- Used in pairs to hold a 10 mm pin at two places on a floor-scrubbing robot: upright on the brush deck, where the lift actuator pulls, and hanging under the squeegee's carrier, which rocks on its pin.
- Mounting face (datum): 5 mm stainless plate in both places.
- Pin axis: 32 mm from the datum, parallel to it.
- Between the two lugs: 40 mm clear, for an eye or pivot foot 39 mm wide. The foot passes up through a 41.6 mm hole in the carrier.
- The pin's head and its clip, both 16 mm across, bear on the outer faces.
- Deck: 400 N through the pin, shared by the pair. Squeegee: 100 N of blade drag along the pin, which one lug may take alone.
- Constantly wet, with detergent.
- 240 a year, one design for both places.

Both places ask for the same pin height and gap, so a single flat piece serves all four positions. It is laser-cut from 5 mm 304 stainless, which welds to the stainless plates and stands the detergent, and is powder-coated with them.

The pull is small: 200 N a lug is 4 MPa on the pin's bearing area. Drag along the pin matters more, because it bends the plate flatwise. With a 36 mm foot, 100 N × 32 mm gives 21 MPa in the plate at the weld. The pivot foot leaves only 0.5 mm a side, so the lugs under the carrier get no fillet inside. The foot pushes a lug outward, which would pry open the root of a fillet on the outer face alone, so the weld runs on round both 5 mm edges. As a 4 mm fillet, 2.8 mm through its throat, it has a section modulus of 44 mm³ and bears 73 MPa, little more than a third of the 205 MPa at which 304 yields.

From the foot the lug tapers to 28 mm at its top, 46 mm up, with corners rounded to 12 mm. That leaves 8.9 mm of metal above the hole, and the 16 mm head and clip lie wholly on the plate. The hole is 10.2 mm, and is plugged during coating, so the pin goes in by hand after welding.

The part in CadQuery (millimetres):

```python
"""Lug."""

import cadquery as cq

PLATE = 5
LUG_W = 36
LUG_HOLE = 32
PIN_D = 10


result = (
    cq.Workplane("XY")
    .polyline(
        [
            (LUG_W / 2, 0),
            (14, LUG_HOLE + 14),
            (-14, LUG_HOLE + 14),
            (-LUG_W / 2, 0),
        ]
    )
    .close()
    .extrude(PLATE)
    .edges("|Z")
    .edges(">Y")
    .fillet(12)
    .faces(">Z")
    .workplane(origin=(0, LUG_HOLE, 0))
    .hole(PIN_D + 0.2)
)
```
